- Locks a flange on a cylinder's rod, once the flange has been turned to its angle.
- Rod: M36 x 1.5. Below the flange 8 mm of thread is left, then a relief 3 long and 33.8 across.
- Flange: its lower face is a ring from 36 to 47 dia., and its 48 hub stands in plain view.
- The joint sees thrust that reverses, up to 8.1 kN at the drive's peak, and 7.2 N m of torque.
- A fitter must tighten it with the cylinder assembled, reaching in from the side.
- 480 a year; indoors.

A ring jammed against the flange takes up the play in both threads, so reversing thrust can't work them loose. This one is turned from 11SMnPb30 and blackened.

It is 9 high. Eight of that engages, over five turns of the 1.5 pitch, and the last millimetre runs over the relief. The outside is 48, so it carries on the line of the hub and bears on the whole of its face.

Spanner flats on a 48 round would cut into a wall of only 6. Two radial holes do the job, opposite each other at half height, 4 wide and 3 deep, for a pin spanner from the side. Their drill points stop 1.8 short of the thread. Both outer edges have 0.5 chamfers.

CAD program (build123d, mm):

```python
"""Rod nut. It carries on the outline of the flange's hub."""

import math
from build123d import *

DRILL_POINT, JIG_POINT = 140, 118
LEAD_IN = 0.5
ROD_THREAD = 36
ROD_HUB_D = 48
ROD_NUT_H, ROD_NUT_HOLE, ROD_NUT_HOLES = 9, (4, 3), (90, 270)  # the holes take a pin spanner: diameter and depth, angles


def sin(degrees):
    return math.sin(math.radians(degrees))


def cos(degrees):
    return math.cos(math.radians(degrees))


def tan(degrees):
    return math.tan(math.radians(degrees))


def ring(radius, angles, z=0):
    return [(radius * cos(a), radius * sin(a), z) for a in angles]


def flat(points):
    return [tuple(p)[:2] for p in points]


def face_at(point, outward):
    return Plane(point, z_dir=outward).location


def radial(radius, angles, z):
    return [face_at(p, (p[0], p[1], 0)) for p in ring(radius, angles, z)]


def turned(outline):
    """Revolves an outline of (radius, z) about z."""
    with BuildSketch(Plane.XZ) as section:
        Polygon(*outline, align=None)
    revolve(section.sketch, Axis.Z)


def broken(outline, *corners, by=LEAD_IN):
    """The outline with a chamfer at each corner whose number is given."""
    out = []
    for k, point in enumerate(outline):
        here = Vector(point)
        out += flat(here + (Vector(outline[(k + step) % len(outline)]) - here).normalized() * by for step in (-1, 1)) if k in corners else [point]
    return out


def drilled(d, depth, point=DRILL_POINT):
    """A hole down from each current location; it ends in the drill's point, or flat."""
    tip = depth + (d / 2 / tan(point / 2) if point else 0)
    with BuildPart() as drill:
        turned([(0, 0), (0, -tip), (d / 2, -depth), (d / 2, 0)])
    add(drill.part, mode=Mode.SUBTRACT)


with BuildPart() as nut:
    turned(broken([(ROD_THREAD / 2, 0), (ROD_HUB_D / 2, 0), (ROD_HUB_D / 2, ROD_NUT_H), (ROD_THREAD / 2, ROD_NUT_H)], 1, 2))
    with Locations(*radial(ROD_HUB_D / 2, ROD_NUT_HOLES, ROD_NUT_H / 2)):
        drilled(*ROD_NUT_HOLE, JIG_POINT)

result = nut.part
```
